Pins, nozzles and sensors that meet a 9 kg wafer pod are all held by this plate, under a 1.5 mm skin that leaves room 332 mm wide, from 133 mm ahead of the wafers' axis to 140 behind it. From that axis (x right, y back), three pins at (±115, 80) and (0, −120) must stand within 0.1 mm, on 8 mm spigots that reach 4 mm in; 24 mm nozzle stems slide through at (±141, 112), each guided by three M3-ended screws on an 18 mm radius (at 110°, 230° and 350° from +x on the left, mirrored on the right); M8 × 1 switches go at (±115, 55) and (24, −110), and an M12 × 1 sensor at (0, 0). Five M3 threads, at (−60, 48), (62, 48), (45, −58), (38, 5) and (72, −65), hold the mounts for the sensors' and antenna's cables under the plate. It rests on 28 mm posts at (±140, −70) and (0, 108), is levelled from above, must lead the pod's static charge to an earth wire, and is needed 40 times a year.

Pin places within 0.1 mm call for machining, so a laser-cut blank of 8 mm 6061-T6, 324 × 270 mm, has its seats and threads milled. It is then anodised; serrated washers at the pins' screws and at the M4 earth thread bite through the coat.

- **Thickness:** the pin seats are 8 mm wide and 5 deep, so the spigots never touch bottom, and 3 mm remain for a screw from below. It is stiff enough too: the front pin's 36 N, on just the 62 mm strip ahead of the front posts, bends it by 36 × 280³/(48 × 69,000 × 2,645) = 0.09 mm.
- **Levelling:** at each post, two M5 threads 10 mm off centre take set screws that push. A 5.5 mm hole between them takes the screw that pulls, its head in an 11 mm recess.
- **Nozzles:** 25 mm holes leave the stems 0.5 mm all round, and the metal around them stops the nozzles' rise.
- **Sensors:** they screw straight into the plate.

The part in build123d (millimetres):

```python
"""Dock plate."""

import math
from build123d import *

DECK_BEAM_YS = (50, 228)
POD_Y = 120
PINS = [(-115, 80), (115, 80), (0, -120)]
SPIGOT_D = 8
PIN_SEAT_DEPTH = 5
PLATE_W, PLATE_YS, PLATE_T, STEM_HOLE_D, DOCK_EARTH = 324, (-132, 138), 8, 25, (70, 70)
POSTS = [(x, DECK_BEAM_YS[0] - POD_Y) for x in (-140, 140)] + [(0, DECK_BEAM_YS[1] - POD_Y)]
POST_RECESS = (11, 2)
LEVELLER_OFF = 10
LEVELLERS = [(x + side * LEVELLER_OFF, y) for x, y in POSTS for side in (-1, 1)]
SEAT_SWITCHES = [(-115, 55), (115, 55), (24, -110)]
SWITCH_D = 8
PRESENCE_D = 12
NOZZLES = [(-141, 112, 20), (141, 112, -20)]  # x, y, turn of inlet and outlet, under the two ports beside the pod's door
GUIDE_R = 18
GUIDES = [(GUIDE_R * math.cos(math.radians(a)), GUIDE_R * math.sin(math.radians(a))) for a in (90, 210, 330)]
GUIDE_HOLES = [Vector(x, y) + Vector(guide).rotate(Axis.Z, turn) for x, y, turn in NOZZLES for guide in GUIDES]
DOCK_TIES = {"seat 1": (-60, 48, 0), "seat 2": (62, 48, 0), "seat 3": (45, -58, 90), "dock middle": (38, 5, 90), "antenna lead": (72, -65, 75)}
DOCK_MOUNTS = [(x, y) for x, y, _ in DOCK_TIES.values()]
CLEAR = {3: 3.4, 4: 4.5, 5: 5.5, 6: 6.6, 8: 9, 16: 17.5}
UP = (0, 0, 1)
CUT, ON_BASE = Mode.SUBTRACT, (Align.CENTER, Align.CENTER, Align.MIN)


def pad(size, z0, z1, radius=0, at=(0, 0), plane=Plane.XY, mode=Mode.ADD):
    """A rectangle with round corners, extruded from z0 to z1 over a plane."""
    with BuildSketch(plane.offset(z0)) as outline:
        with Locations(at):
            RectangleRounded(*size, radius) if radius else Rectangle(*size)
    extrude(outline.sketch, z1 - z0, dir=plane.z_dir, mode=mode)


def drill(d, depth, starts, way=UP):
    with Locations(*[Plane(Vector(start), z_dir=way) for start in starts]):
        Cylinder(d / 2, depth, align=ON_BASE, mode=CUT)


with BuildPart() as plate:
    pad((PLATE_W, PLATE_YS[1] - PLATE_YS[0]), 0, PLATE_T, 5, (0, sum(PLATE_YS) / 2))
    with Locations(*[(x, y, PLATE_T) for x, y in PINS]):
        CounterBoreHole(CLEAR[4] / 2, SPIGOT_D / 2, PIN_SEAT_DEPTH)
    with Locations(*[(x, y, PLATE_T) for x, y in POSTS]):
        CounterBoreHole(CLEAR[5] / 2, POST_RECESS[0] / 2, POST_RECESS[1])
    drill(5, PLATE_T, LEVELLERS)
    drill(STEM_HOLE_D, PLATE_T, [n[:2] for n in NOZZLES])
    drill(3, PLATE_T, GUIDE_HOLES + DOCK_MOUNTS)
    drill(SWITCH_D, PLATE_T, SEAT_SWITCHES)
    drill(PRESENCE_D, PLATE_T, [(0, 0)])
    drill(4, PLATE_T, [DOCK_EARTH])

result = plate.part
```
